- What it does: two urethane belt strands slide over it and carry cartons at 120 m/min.
- Datum: the drive roller's axis, midway across the conveyor; y along the belt, z up.
- Strands: 24 mm wide, centred 21 mm either side of the middle, inner face at z = 11.
- Below: an aluminium bed, top at z = 7, with M4 threads on the middle line at y = 50 and 91.
- Rollers: 24 mm across at y = 0 and y = 146. The second moves 5 mm toward the first when strands are changed.
- Side plates: 76 mm apart.
- Load: a 300 g carton, and 20 N pressed down by a shoe over y = 0 to 50.
- Dry running, no lubricant near the cartons. 60 needed yearly.

Acetal runs dry against urethane and wears slowly. The pressed zone is about 35 mm of two 24 mm strands, so 23 N / 1,680 mm² gives 0.014 N/mm². At 2 m/s that is a light duty for it.

The thickness is 4 mm, exactly the space between bed and strands. The plate is 75 mm wide, which leaves 0.5 mm at each side plate. It starts at y = 14, 2 mm clear of the drive roller, and ends at y = 128. That leaves 6 mm at the idler, and still 1 mm when the idler is drawn back.

Both screws lie on the middle line, in the 18 mm gap between the strands. Their 9 mm countersinks keep the heads flush and clear of the belt. The plate is milled from sheet, and rounded and countersunk in the same clamping. It is not laser cut, because acetal gives off formaldehyde under the beam and burns easily.

The top rim is rounded to 1 mm. The strands run on at y = 128, level with the plate's top, and a carton presses them onto the edge; the shoe does the same at y = 14. Square edges there would scrape the strands. The cutter goes round the whole rim, and at the sides the rounding stays 3.5 mm clear of the strands.

The model, in OpenSCAD:

```openscad
// Infeed slide plate. Here z = 0 is its underside, which lies 7 mm above the
// drive roller's axis; x and y are measured from that axis, as in the brief.

$fn = 96;

REAR = 38;
SLIDE_T = 4;
BED_START = 14;
BED_SHORT = 18;
RIM_R = 1;  // the strands are pressed onto the plate's ends, and a square edge would scrape them

length = 146;
front = -REAR;
bed_screws = [for (v = [50, length - 55]) [0, v]];
corner_r = 2;

SCREW_M = 4;
CLEARANCE = 4.5;
eps = 0.01;

// A corner of the plate, with its top edge rounded.
module corner_post() {
    rotate_extrude()
        polygon(concat(
            [[0, 0], [corner_r, 0]],
            [for (a = [0 : 3.75 : 90])
                [corner_r - RIM_R + RIM_R * cos(a), SLIDE_T - RIM_R + RIM_R * sin(a)]],
            [[0, SLIDE_T]]
        ));
}

module slab(x0, x1, y0, y1) {
    hull()
        for (x = [x0 + corner_r, x1 - corner_r], y = [y0 + corner_r, y1 - corner_r])
            translate([x, y, 0])
                corner_post();
}

// For ISO 10642 heads.
module countersink(m, depth) {
    r = CLEARANCE / 2;
    head_r = 1.12 * m + 0.05;
    translate([0, 0, -depth - eps])
        cylinder(r = r, h = depth + 2 * eps);
    translate([0, 0, r - head_r])
        cylinder(r1 = r, r2 = head_r + eps, h = head_r - r + eps);
}

difference() {
    slab(front + 0.5, REAR - 0.5, BED_START, length - BED_SHORT);
    for (p = bed_screws)
        translate([p[0], p[1], SLIDE_T])
            countersink(SCREW_M, SLIDE_T);
}
```
